This valve varies the compressor's output. It slides in an oiled 150 mm bore of the iron casing, and its top completes both rotor bores: 233.24 mm, with axes 92 mm to each side and 143 mm above its own.

Positions are from the casing's discharge face toward the inlet, with the valve unloaded.

- Full load: 200 mm toward the inlet, where its heel meets a stop at 260 mm. The gas outlet edge then lies at 28 mm, rising to about 68 mm in the middle.
- Tongue on the bore's floor, 15.92 mm wide and 8 mm high, from 0 to 25 mm: it must always prevent turning.
- Rod: 30 mm threaded end, shoulder at -60 mm, M30 nut from -105 mm.
- Spring, 66 mm outside: bears at -60 mm.
- Chamber end: -210 mm.

Gas pushes with about 21 kN (17,700 mm² × 1.16 MPa). Sixty a year, without metal moulds.

Continuously cast GJL-300 bar needs no pattern, and grey iron slides well in an oiled iron bore. The body is turned to 149.9 mm. Two hollows are then bored along the top about the rotor axes, so that they carry on the rotor bores.

The heel lies at 60 mm and meets the stop after exactly 200 mm. The discharge end lies at -172 mm, with a V-shaped notch for the outlet edge.

At full load that end stands at 28 mm, already past the 25 mm tongue, and the valve could turn into the rotors. A low tail therefore runs on to -200 mm. It carries the slot far enough to cover the whole tongue, and still clears the chamber's end by 10 mm.

A 45 mm web takes the rod. On either side of it is a 72 mm pocket: one guides the spring with 3 mm all round, the other gives access to the nut. About 17 mm of iron remains between pocket and rotor hollow.

CAD program (build123d, mm):

```python
"""Slide valve."""

from build123d import *

Y = Vector(0, 1, 0)
Z = Vector(0, 0, 1)
ORIGIN = Vector(0, 0, 0)
CUT = Mode.SUBTRACT
ROTOR_R = 116.5
CENTRES = 184
TIP_PLAY = 0.12
MALE_X = CENTRES / 2
ROTOR_AXES = [(MALE_X, 0), (-MALE_X, 0)]
SLIDE_Z, SLIDE_D, SLIDE_PLAY = -143, 150, 0.1
SLIDE_Y = (-172, 60)
ROD_THREAD = 30
SLIDE_TAIL_Y, SLIDE_TAIL_Z, SLIDE_RIDGE_Z, SLIDE_PORT_Z = -200, -45, 70, 20
ROD_NUT_Y = -105
GUIDE_BLOCK = (48, 26, 25)
GUIDE_TONGUE = (16, 8)
GUIDE_SLOT_Z = GUIDE_TONGUE[1] + 0.5 - SLIDE_D / 2
SPRING_Y, SPRING_BORE = (-60, 640), 72


def block(xs, ys, zs, r=0, axis=None, mode=Mode.ADD):
    """A box between limits, rounded along one axis or all over."""
    (x0, x1), (y0, y1), (z0, z1) = sorted(xs), sorted(ys), sorted(zs)
    box = Solid.make_box(x1 - x0, y1 - y0, z1 - z0, Plane((x0, y0, z0)))
    add(box.fillet(r, box.edges().filter_by(axis) if axis else box.edges()) if r else box, mode=mode)


def both(half):
    return -half, half


def outline(points):
    """A polygon; a corner with a third number is rounded to that radius."""
    turn = sum(a[0] * b[1] - b[0] * a[1] for a, b in zip(points, [*points[1:], points[0]]))
    with BuildSketch() as shape:
        Polygon(*[p[:2] for p in points][:: 1 if turn > 0 else -1], align=None)
        for u, v, r in (p for p in points if len(p) == 3):
            fillet(shape.vertices().sort_by_distance((u, v, 0))[0], r)
    return shape.sketch


def mirrored(half):
    return [*half, *[(-p[0], *p[1:]) for p in reversed(half)]]


def turned(profile, way=Z, centre=ORIGIN, mode=Mode.ADD):
    """Revolves a profile of radius and height about way."""
    frame = Plane(centre, z_dir=way)
    section = Plane(centre, x_dir=frame.x_dir, z_dir=-frame.y_dir) * (outline(profile) if isinstance(profile, list) else profile)
    revolve(section.faces(), Axis(centre, way), mode=mode)


def along_y(sketch, y0, y1, mode=Mode.ADD):
    """Extrudes a sketch of x and z between two y."""
    extrude((Plane.XZ.offset(-y0) * sketch).faces(), y1 - y0, dir=Y, mode=mode)


def along_z(sketch, z0, z1, mode=Mode.ADD):
    extrude((Plane.XY.offset(z0) * sketch).faces(), z1 - z0, dir=Z, mode=mode)


def twin(r):
    """The figure of eight about both rotor axes."""
    with BuildSketch() as shape:
        with Locations(ROTOR_AXES):
            Circle(r)
    return shape.sketch


def rotor_scallops():
    """What the rotor bores take from the top of a slide, about the slides' axis."""
    with BuildSketch() as scallops:
        with Locations((0, -SLIDE_Z)):
            add(twin(ROTOR_R + TIP_PLAY))
            Rectangle(20, -2 * (SLIDE_Z + SLIDE_RIDGE_Z))
    return scallops.sketch


def guide_slot(closed, opened):
    """The plan of the slot under a slide that the tongue of a guide block runs in."""
    return mirrored([(GUIDE_TONGUE[0] / 2, opened), (GUIDE_TONGUE[0] / 2, closed, 6.5)])


def cut_guide_slot(plan):
    along_z(outline(plan), -SLIDE_D / 2, GUIDE_SLOT_Z, CUT)


def slide_valve_profile():
    r, bore, pocket, heel = (SLIDE_D - SLIDE_PLAY) / 2, ROD_THREAD / 2, SPRING_BORE / 2, SLIDE_Y[1]
    return [(pocket, SLIDE_TAIL_Y), (r - 1, SLIDE_TAIL_Y), (r, SLIDE_TAIL_Y + 1), (r, heel), (pocket + 2, heel), (pocket, heel - 4), (pocket, SPRING_Y[0]), (bore, SPRING_Y[0]),
            (bore, ROD_NUT_Y), (pocket, ROD_NUT_Y)]


def slide_valve_slot():
    return guide_slot(GUIDE_BLOCK[2] + 10, SLIDE_TAIL_Y - 10)


def radial_port():
    return [(-70, SLIDE_Y[0] - 1), (0, SLIDE_Y[0] + 42, 12), (70, SLIDE_Y[0] - 1)]


with BuildPart() as slide:
    turned(slide_valve_profile(), Y)
    along_y(rotor_scallops(), SLIDE_TAIL_Y, SLIDE_Y[1], CUT)
    block(both(SLIDE_D), (SLIDE_TAIL_Y, SLIDE_Y[0]), (SLIDE_TAIL_Z, SLIDE_D), mode=CUT)
    along_z(outline(radial_port()), SLIDE_PORT_Z, SLIDE_D, CUT)
    cut_guide_slot(slide_valve_slot())

result = slide.part
```
